A kettle's lid locks above the spout but is released beside its hinge; this part, 200,000 a year, spans the lid between. Datum is the lid's axis and tray floor, +x toward the hinge. Guide ribs stand at y ±4.8, and the cover is at least 6.7 mm up, but its rim, 54.5 mm from the axis, comes down to 3.9 mm. In front, a wall of 56.5 mm radius has a keeper 9.9 mm wide, from 0.2 below the floor to 3.5 above; slamming the lid must lock it. At the back, a passage 9.5 mm wide, open below, runs from x 41 to 54, with a roof 3.6 mm up from x 50.3 on. There a finger 3 mm wide rises with its rear face at x 46.7, pulls toward +x as far as x 50.5, and may lift the part 0.5 mm. A post 4 mm wide fills x -1.5 to 1.5, and a stop as wide begins at x 7.2. A spring, 4.5 mm across in 0.4 mm wire and 14 mm long as fitted, pushes forward from the post, centred 2.4 mm up, with 1 to 2 N.

I make it a flat bolt in acetal, which slides dry on the tray. It is 9 mm wide, 0.3 mm clear of each guide rib, and up to 6.5 mm high.

The nose reaches 58.3 mm from the axis and so catches 1.8 mm deep. A 45 degree ramp, 2.5 mm long, pushes the bolt back when the lid is slammed. The tip narrows to 6.5 mm and has a 0.5 mm chamfer on top, so it finds the keeper even when it stands off centre.

Three windows leave two side rails and a few crossbars. One bar carries the spring on a 3.2 mm peg, one travels 3.2 mm between post and stop, and the last, 2.5 mm thick, is what the finger pulls. The tail is only 2.6 mm high, so it passes under the passage's roof with 0.5 mm to spare when lifted.

The windows also keep the moulding free of lumps. Two plates form it, gated on the tail's end, which touches nothing.

The part in FreeCAD (millimetres):

```python
"""Latch. A bolt right across the lid: its nose catches in the keeper above the spout, and the finger pulls its last bar.
z = 0 lies 6 mm above the tray floor"""

from math import radians, tan
import FreeCAD as App
import Part
from FreeCAD import Vector

WALL = 2
SHEET = 0.5
DRAFT = 0.6  # degrees, on the sides and windows
OPENING_R = 56.5
LID_PROUD = 1
TRAY = -6
LATCH_W = 9
LATCH_BITE = 1.8
LATCH_END = 50
LATCH_BAR = 2.5
NOSE_TOP = -2.7
POST_X = 1.5
NOSE_W, NOSE_L, NOSE_RAMP, NOSE_LEAD = 6, 5, 2.5, 0.5  # the lead-ins of the latch's nose
TAIL_TOP = -3.4  # the latch's tail passes under the passage's roof even when the finger lifts it
LATCH_SPRING, LATCH_SPRING_Z = dict(wire=0.4, outer=4.5, fitted_length=14), -3.6


def lean(depth):
    return abs(depth) * tan(radians(DRAFT))


def polygon(points):
    return Part.makePolygon(points + points[:1])


def drafted(points, height):
    """Solid on a convex outline, given counterclockwise, whose sides lean inwards going up"""
    count = len(points)
    inward = []
    for i in range(count):
        along = points[(i + 1) % count] - points[i]
        inward.append(Vector(-along.y, along.x, 0).normalize())
    upper = []
    for i, point in enumerate(points):
        before, after = inward[i - 1], inward[i]
        shift = (before + after) * (lean(height) / (1 + before.dot(after)))
        upper.append(point + shift + Vector(0, 0, height))
    faces = [Part.Face(polygon(points)), Part.Face(polygon(upper))]
    for i in range(count):
        j = (i + 1) % count
        faces.append(Part.Face(polygon([points[i], points[j], upper[j], upper[i]])))
    return Part.Solid(Part.Shell(faces))


def rectangle(x, length, width, z):
    return polygon([
        Vector(x - length / 2, -width / 2, z), Vector(x + length / 2, -width / 2, z),
        Vector(x + length / 2, width / 2, z), Vector(x - length / 2, width / 2, z),
    ])


tip, top, seat = -OPENING_R - LATCH_BITE, LID_PROUD - SHEET, -POST_X - LATCH_SPRING["fitted_length"]

profile = [
    (tip + NOSE_RAMP, TRAY), (LATCH_END, TRAY), (LATCH_END - 0.1, TAIL_TOP), (LATCH_END - 3.5, TAIL_TOP), (LATCH_END - 5, top),
    (tip + 8, top), (tip + 6.3, NOSE_TOP), (tip + NOSE_LEAD, NOSE_TOP), (tip, NOSE_TOP - NOSE_LEAD), (tip, TRAY + NOSE_RAMP),
]
latch = Part.Face(polygon([Vector(x, -LATCH_W, z) for x, z in profile])).extrude(Vector(0, 2 * LATCH_W, 0))

# both ends narrow, to find the keeper and the passage
side = [(LATCH_END + 1, LATCH_W / 2 - 1), (LATCH_END - 2, LATCH_W / 2), (tip + NOSE_L, LATCH_W / 2), (tip - 1, NOSE_W / 2)]
outline = side + [(x, -y) for x, y in reversed(side)]
plan = drafted([Vector(x, y, TRAY) for x, y in outline], top - TRAY)
latch = latch.common(plan)

for front, rear in ((tip + 6, seat - WALL), (seat, POST_X), (POST_X + LATCH_BAR, LATCH_END - LATCH_BAR)):
    a = lean(top - TRAY)
    middle = (front + rear) / 2
    pocket = Part.makeLoft([
        rectangle(middle, rear - front, LATCH_W - 3.8 - 2 * a, TRAY),
        rectangle(middle, rear - front + 2 * a, LATCH_W - 3.8, top),
    ], True, True)
    latch = latch.cut(pocket)

# peg for the spring
peg = Part.makeCylinder(3.2 / 2, 3.5, Vector(seat - 1, 0, LATCH_SPRING_Z), Vector(1, 0, 0))
result = latch.fuse(peg)
Part.show(result)
```
